Middle shell of a 126 g folding toy quadcopter, between belly and deck. Datum: centreline x = 0, nose toward −y, z up.

- The belly meets it at z 15.7; its screws come up at (±10.5, −38) and (±11.5, 55), from seats at z 9.5.
- The deck lies on z 32.9, with screws at (±12.9, −38) and (±15, 37).
- A battery case, 26 wide and z 19.6 to 32.6, slides in from the tail and stops at y 1. Two keels, x 4.85 to 5.85 each side, hang 1.3 below it. Its side latches hook at y 60 and reach x ±16.25.
- Rear arms turn on upright 6.6 mm journals at (±22, 48), up to z 18.3. Motor leads leave through them and pass inward at y 41.3.
- Folded rotors come within 16 of the centreline near y −22.
- A 1.8 mm lamp shows on each flank at y 28.5, z 23.5.
- The canopy's rear screws, with 2.7 mm heads, go up through the floor at (±11, 45.5), and their driver follows them.
- Leads from the tilt servo and the video module climb through the floor near y −36, within 5 of the centreline.
- Landings load the journals. 200,000 a year.

The frame is a tunnel for the battery with a bearing on each side, and I mould it in ABS as one piece. Nearly everything draws vertically; only the two lamp holes need slides.

The side walls start 1.2 mm thick at the floor. Forward they stand 14.8 mm from the centreline, which clears the folded rotors by about 1 mm, and they widen to 17.5 mm at the tail for the latches. Two rails carry the case and end in stops at y 1. They stand about 0.2 mm outside the keels, so they also steer it. Ribs behind the latches give each barb about 0.6 mm of bite.

The journals lie outside the tunnel, so a hollow shoulder with 1 mm walls stands out round each. Its socket is 6.75 mm at the mouth. The wire way leaves the socket forward and then turns in through the wall. Windows in the floor save plastic, and the foremost lets the servo and video leads up.

CAD program (build123d, mm):

```python
"""Frame. The battery tunnel, with the shoulders of the rear hinges."""

import math
from collections import namedtuple
from build123d import *

WALL = 0.95
DRAFT = 1.0
SHUT_OFF = 3  # edges of openings where the mould's halves meet
PILOT = 1.1
BOSS_D = 3.4
DRIVER_HOLE = 4.2
Arm = namedtuple("Arm", "hinge heading fold length offset drop crease skew ramp")
REAR = Arm(hinge=(22, 48, 16.5), heading=27.5, fold=117, length=70, offset=-3, drop=1, crease=22, skew=-8, ramp=(24, 29.5))
JOURNAL_D = 6.6
HINGE_PLAY = 0.15
BELLY_Z = 6.9
FRAME_Z = REAR.hinge[2] - REAR.drop + 0.2
DECK_Z = 32.9
BODY_FRONT, BODY_HALF, BODY_WAIST, TAIL_HALF, TAIL_LOW, TAIL_HIGH = -44, 14.8, (8, 26), 17.5, 61.5, 53.5
FRAME_WALL = 1.2
FRAME_DRAFT = 0.5
TAIL_STEP_Z = 25.5
SHOULDER = [(14, 22.5), (29.9, 39.5, 1.5), (29.4, 49.8, 1.5), (14, 66)]
SHOULDER_EDGE_Z, SHOULDER_TOP, SHOULDER_BEVEL, SHOULDER_WALL = 18.6, 21, 2.2, 1
BELLY_SCREWS, DECK_SCREWS = [(10.5, -38), (11.5, 55)], [(12.9, -38), (15, 37)]  # the rear deck screws stand between the battery and the deck's wall, clear of both
CAP_AT = (11, 45.5)
FLANK_LED, FLANK_LED_HOLE = (28.5, 23.5), 1.9
RAIL_X, WIRE_WAY, BELLY_SEAT_Z = 6.5, 3.2, BELLY_Z + 2.6
REAR_LEAD_Y = 41.3
PLUG_WAY = (3, 4.2)
PACK_Y = (1, 68)
PACK_Z = (19.6, 32.6)
LATCH_X = (14.15, 15.45)
LATCH_CATCH = 60
LATCH_BARB = 0.8
LATCH_BITE = 0.7


def tan(degrees):
    return math.tan(math.radians(degrees))


def point(u, v, h, along):
    """u, v across the axis 'along' (z: x, y; y: x, z; x: y, z), and h on it."""
    return Vector({"z": (u, v, h), "y": (u, h, v), "x": (h, u, v)}[along])


def rect(u0, u1, v0, v1, r=0):
    return [(u0, v0, r), (u1, v0, r), (u1, v1, r), (u0, v1, r)]


def whole(half):
    """A symmetric outline from the corners on its + side."""
    return [*half, *((-c[0], *c[1:]) for c in reversed(half))]


def both(*solids):
    return [copy for s in solids for copy in (s, s.mirror(Plane.YZ))]


def bends(corners, inset):
    """For each corner (u, v, radius) of an outline that is moved in by inset: where its arc starts and ends, its centre and its angle."""
    spots = [Vector(c[0], c[1]) for c in corners]
    hand = math.copysign(1, sum(a.cross(b).Z for a, b in zip(spots, spots[1:] + spots[:1])))
    out = []
    for k, spot in enumerate(spots):
        into, away = (spot - spots[k - 1]).normalized(), (spots[(k + 1) % len(spots)] - spot).normalized()
        turn = math.atan2(into.cross(away).Z, into.dot(away))
        left = Vector(-into.Y, into.X)
        spot += (left + Vector(-away.Y, away.X)) * (hand * inset / (1 + into.dot(away)))
        r = corners[k][2] if len(corners[k]) > 2 else 0
        r = r and max(r - inset * hand * math.copysign(1, turn), 0.1)
        reach = r * abs(math.tan(turn / 2))
        out.append((spot - into * reach, spot + away * reach, spot - into * reach + left * math.copysign(r, turn), math.degrees(turn) if r else 0))
    return out


def stack(corners, *levels, along="z"):
    """A solid of one outline; each level is a height and how far the outline is moved in there."""
    rings = [[([point(p.X, p.Y, h, along) for p in bend[:3]], bend[3]) for bend in bends(corners, inset)] for h, inset in levels]
    normal = point(1, 0, 0, along).cross(point(0, 1, 0, along))
    arc = lambda p, angle: Edge.make_three_point_arc(p[0], p[2] + (p[0] - p[2]).rotate(Axis((0, 0, 0), normal), angle / 2), p[1])
    faces = []
    for ring in (rings[0], rings[-1]):
        edges = [arc(p, angle) for p, angle in ring if angle]
        edges += [Edge.make_line(ring[k - 1][0][1], p[0]) for k, (p, _) in enumerate(ring) if (ring[k - 1][0][1] - p[0]).length > 1e-5]
        faces.append(Face(Wire(edges)))
    for low, high in zip(rings, rings[1:]):
        for k, ((p, angle), (q, _)) in enumerate(zip(low, high)):
            if (low[k - 1][0][1] - p[0]).length > 1e-5:
                faces.append(Face(Wire.make_polygon([low[k - 1][0][1], p[0], q[0], high[k - 1][0][1]])))
            if angle and (q[2] - p[2]).cross(normal).length < 1e-6:
                faces.append(Face.revolve(Edge.make_line(p[0], q[0]), abs(angle), Axis(p[2], normal * math.copysign(1, angle))))
            elif angle:
                faces.append(Face.make_surface_from_curves(arc(p, angle), arc(q, angle)))
    return Solid(Shell(faces)).fix()


def slab(corners, h0, h1, inset=0, draft=DRAFT, along="z"):
    """An outline drawn out from h0 to h1, narrowing by its draft."""
    return stack(corners, (h0, inset), (h1, inset + abs(h1 - h0) * tan(draft)), along=along)


def peg(u, v, d, h0, h1, draft=DRAFT, along="z"):
    """A round boss or hole, d across at h0 and narrowing toward h1 by its draft."""
    plane = Plane(point(u, v, h0, along), z_dir=point(0, 0, h1 - h0, along))
    if not draft:
        return Solid.make_cylinder(d / 2, abs(h1 - h0), plane)
    return Solid.make_cone(d / 2, d / 2 - abs(h1 - h0) * tan(draft), abs(h1 - h0), plane)


def bore(u, v, d, h0, h1, along="z"):
    return peg(u, v, d, h0, h1, 0, along)


def lead_in(u, v, d, mouth, way, along="z"):
    """The chamfer at the mouth of a bore that runs toward 'way'."""
    return peg(u, v, d + 0.6, mouth, mouth + way * 0.4, 45, along)


def body_plan(tail_half, tail):
    return whole([(BODY_HALF, BODY_FRONT, 4), (BODY_HALF, BODY_WAIST[0], 10), (tail_half, BODY_WAIST[1], 10), tail])


def shoulder_form(inset):
    return stack([(0, SHOULDER[0][1]), *SHOULDER, (0, SHOULDER[-1][1])], (FRAME_Z - inset, inset), (SHOULDER_EDGE_Z - 0.4 * inset, inset + 0.07), (SHOULDER_TOP - inset, SHOULDER_BEVEL + 0.4 * inset))


def rear_wire_way():
    """Forward out of the hinge's socket, where a landing does not load it, then in through the wall."""
    x, y, _ = REAR.hinge
    plans = rect(x - WIRE_WAY / 2 - 0.2, x + WIRE_WAY / 2 + 0.2, y - 5.5, y), rect(TAIL_HALF - 3.4, TAIL_HALF + 1, REAR_LEAD_Y - PLUG_WAY[1] / 2, REAR_LEAD_Y + PLUG_WAY[1] / 2)
    return [slab(plan, FRAME_Z - 1, SHOULDER_TOP - SHOULDER_WALL, draft=SHUT_OFF) for plan in plans]


x, y, _ = REAR.hinge
plan, floor = body_plan(TAIL_HALF, (TAIL_HALF, TAIL_LOW + 9)), FRAME_Z + WALL
with BuildPart() as frame:
    add(slab(plan, FRAME_Z, DECK_Z, draft=FRAME_DRAFT))
    add(both(shoulder_form(0)))
    hollow = (shoulder_form(SHOULDER_WALL) & slab(rect(TAIL_HALF, 40, 20, TAIL_LOW - 2), FRAME_Z - 2, 25)) - slab(rect(10, x + 4.4, y - 4.4, y + 4.4, 4.4), 25, FRAME_Z - 2, -0.15)
    add([slab(plan, floor, DECK_Z, FRAME_WALL, -FRAME_DRAFT), *both(*(s for s in hollow.solids() if s.volume > 20))], mode=Mode.SUBTRACT)
    # rails with the battery's end stops, the ribs that its latches catch behind, and posts
    catch = LATCH_X[1] + LATCH_BARB - LATCH_BITE
    add(both(slab(rect(RAIL_X - 0.5, RAIL_X + 0.5, PACK_Y[0] - 2, TAIL_LOW), floor, PACK_Z[0] - 0.1), slab(rect(catch, TAIL_HALF - 0.7, LATCH_CATCH + 0.1, TAIL_LOW + 1), floor, TAIL_STEP_Z + 2, draft=0.5)))
    add(both(slab(rect(RAIL_X - 0.55, RAIL_X + 0.55, PACK_Y[0] - 2.6, PACK_Y[0]), floor, PACK_Z[0] + 1.9, draft=0.6)))
    add(both(*(peg(u, v, BOSS_D + 0.1, floor, DECK_Z, 0.6) for u, v in DECK_SCREWS), *(peg(u, v, BOSS_D + 0.1, FRAME_Z, BELLY_SEAT_Z) for u, v in BELLY_SCREWS)))
    add(both(*(peg(u, v, PILOT + 0.05, DECK_Z, DECK_Z - 4.6, 0.6) for u, v in DECK_SCREWS), *(peg(u, v, PILOT + 0.1, BELLY_Z, BELLY_Z + 7.4, 0.6) for u, v in BELLY_SCREWS)), mode=Mode.SUBTRACT)
    # hinge sockets with their wire ways
    roof = SHOULDER_TOP - SHOULDER_WALL
    add(both(peg(x, y, JOURNAL_D + HINGE_PLAY, FRAME_Z, roof, 0.5), lead_in(x, y, JOURNAL_D + HINGE_PLAY, FRAME_Z, 1), *rear_wire_way(), bore(*CAP_AT, DRIVER_HOLE, FRAME_Z - 1, floor + 1)), mode=Mode.SUBTRACT)
    windows = [rect(-7.5, 7.5, -41.5, -34, 2), rect(-12.3, 12.3, -32.4, -3, 2), rect(-5.2, 5.2, -1, 22, 2), rect(-5.2, 5.2, 24, 58, 2)]
    windows += [rect(x - 2.4, x + 2.4, y - half, y + half, 1.5) for u, y, half in ((10.2, 5.2, 6.3), (10.4, 27.5, 14)) for x in (u, -u)]
    add([slab(w, FRAME_Z - 0.2, floor + 0.2, draft=0) for w in windows], mode=Mode.SUBTRACT)
    add(both(bore(*FLANK_LED, FLANK_LED_HOLE, BODY_HALF, 20, "x")), mode=Mode.SUBTRACT)
    add(slab([(TAIL_LOW, 10), (TAIL_LOW, SHOULDER_TOP), (TAIL_LOW - 0.1, TAIL_STEP_Z), (TAIL_HIGH - 3, DECK_Z + 0.1), (90, DECK_Z + 0.1), (90, 10)], -40, 40, draft=0, along="x"), mode=Mode.SUBTRACT)

result = frame.part
```
